This upright cross wall ties a pallet robot's frame together and carries its slinging points; the same part serves both ends, 1000 a year. From the centreline and the ground, it stands between a floor plate at 36.85 mm and a top plate at 304.12 mm, and meets 6.35 mm lengthwise walls with inner faces at ±150 on one side and ±202.65 on the other. Lifting bosses stand at ±362, with flanges 44 mm across and 14 mm deep under the top plate; each takes 3.5 kN at 45°, upward and inward. A battery cradle 218 mm wide rests on the wall at 75 mm, its pack reaches 232 mm, and cables pass beside and above it. Cover posts need M6 threads at ±330, 235 and 272 mm up. Round heads at ±187.5 dip 7.2 mm below the top plate, 2.2 mm from the wall's face, and need 4 mm of clearance.

One flat plate can do all this, so it is laser-cut from 6.35 mm S355, which welds well, and the four M6 holes are tapped.

The middle is a frame round a 288 x 207 mm window. Its sill at 75 mm carries the cradle, and the spare width and height are for cables. Wings reach out to the bosses, 89 mm deep at the root. The sling's vertical part, 2.5 kN, acts 146 mm outside the root: 2.5 kN × 146 mm / 8400 mm³ = 43 MPa. The inward part goes into the top plate. Each wing's tip is stepped, so that it runs under the boss's flange and can be welded to it.

Tabs 30 mm wide enter the floor and top plates, and a slot on each side takes the outer wall's tab, so the parts locate each other for welding. Two notches in the top edge, 26 mm wide and 11 mm deep, clear the round heads.

The model, in build123d:

```python
"""Bulkhead, drawn lying flat: x runs from the robot's centreline, y is the height above the ground, and z is the thickness."""

from build123d import *

def grid(xs, ys):
    return [(x, y) for y in ys for x in xs]


T6 = 6.35
T8 = 7.94
SIDES = (-1, 1)  # left and right
DECK_Z = 320
FRAME_TOP = DECK_Z - T8
CEILING = FRAME_TOP - T8  # underside of the top frame
CORNER_X = 365
SLING_X = 362
SLING_FLANGE = (44, 14)
FACE = 45  # from CORNER_X out to the side hatches' face
END_HALF = 219
BAR_X = 187.5
FLOOR_Z = 30.5
FLOOR_TOP = FLOOR_Z + T6
POST_IN = 10
POST_BOLT = 80
POST_BOLT_Z = (235, 272)
WEB_X = 150  # inner faces
WALL_X = END_HALF - POST_IN - T6
WING_END = 350
WING_LOW = 215
TAB_W, TAB_H, TAB_PLAY = 30, 5, 0.2  # tabs in slots locate the plates for welding
BULKHEAD_TABS = (-80, 80)
WING_TABS = (-290, 290)
WALL_TAB_Z = 120
PASSAGE_X = WEB_X - 6
PASSAGE_Z = (75, 282)


def outline(*corners):
    """A closed outline through corners (x, y) or (x, y, radius)."""
    if sum(a[0] * b[1] - a[1] * b[0] for a, b in zip(corners, corners[1:] + corners[:1])) < 0:
        corners = corners[::-1]
    with BuildSketch() as shape:
        Polygon(*[c[:2] for c in corners], align=None)
        for c in corners:
            if len(c) == 3:
                fillet(shape.vertices().sort_by_distance(c[:2])[0], c[2])
    return shape.sketch


def holes(diameter, points):
    """Round holes in the sketch that is open."""
    with Locations(*points):
        Circle(diameter / 2, mode=Mode.SUBTRACT)


def window(x0, x1, y0, y1, r=15):
    """A rounded window in the sketch that is open."""
    with Locations(((x0 + x1) / 2, (y0 + y1) / 2)):
        RectangleRounded(abs(x1 - x0), abs(y1 - y0), r, mode=Mode.SUBTRACT)


def weld_tabs(points, upright=False):
    """Tabs on a level or an upright edge of the sketch that is open."""
    with Locations(*points):
        Rectangle(TAB_W, 2 * TAB_H, rotation=90 * upright)


def weld_slots(points, t, upright=False, play=TAB_PLAY):
    """Slots for the tabs of a plate of thickness t, in the sketch that is open."""
    with Locations(*points):
        Rectangle(TAB_W + 2 * TAB_PLAY, t + 2 * play, rotation=90 * upright, mode=Mode.SUBTRACT)


boss_x, boss_z = SLING_X - SLING_FLANGE[0] / 2 - TAB_PLAY, CEILING - SLING_FLANGE[1]
right = [(WALL_X + T6 + 7, FLOOR_TOP), (WALL_X + T6 + 7, WING_LOW, 15), (WING_END, WING_LOW, 5), (WING_END, boss_z), (boss_x, boss_z), (boss_x, CEILING)]
with BuildPart() as plate:
    with BuildSketch():
        add(outline(*right, *[(-x, *rest) for x, *rest in right[::-1]]))
        weld_tabs(grid(BULKHEAD_TABS, [FLOOR_TOP]) + grid(WING_TABS, [CEILING]))
        weld_slots(grid([s * (WALL_X + T6 / 2) for s in SIDES], [WALL_TAB_Z]), T6, upright=True)
        window(-PASSAGE_X, PASSAGE_X, *PASSAGE_Z, 10)
        for s in SIDES:  # notches that clear the round heads
            window(s * BAR_X - 13, s * BAR_X + 13, CEILING - 11, CEILING + 11, 3)
        holes(6, grid([s * (CORNER_X + FACE - POST_BOLT) for s in SIDES], POST_BOLT_Z))
    extrude(amount=T6)

result = plate.part
```
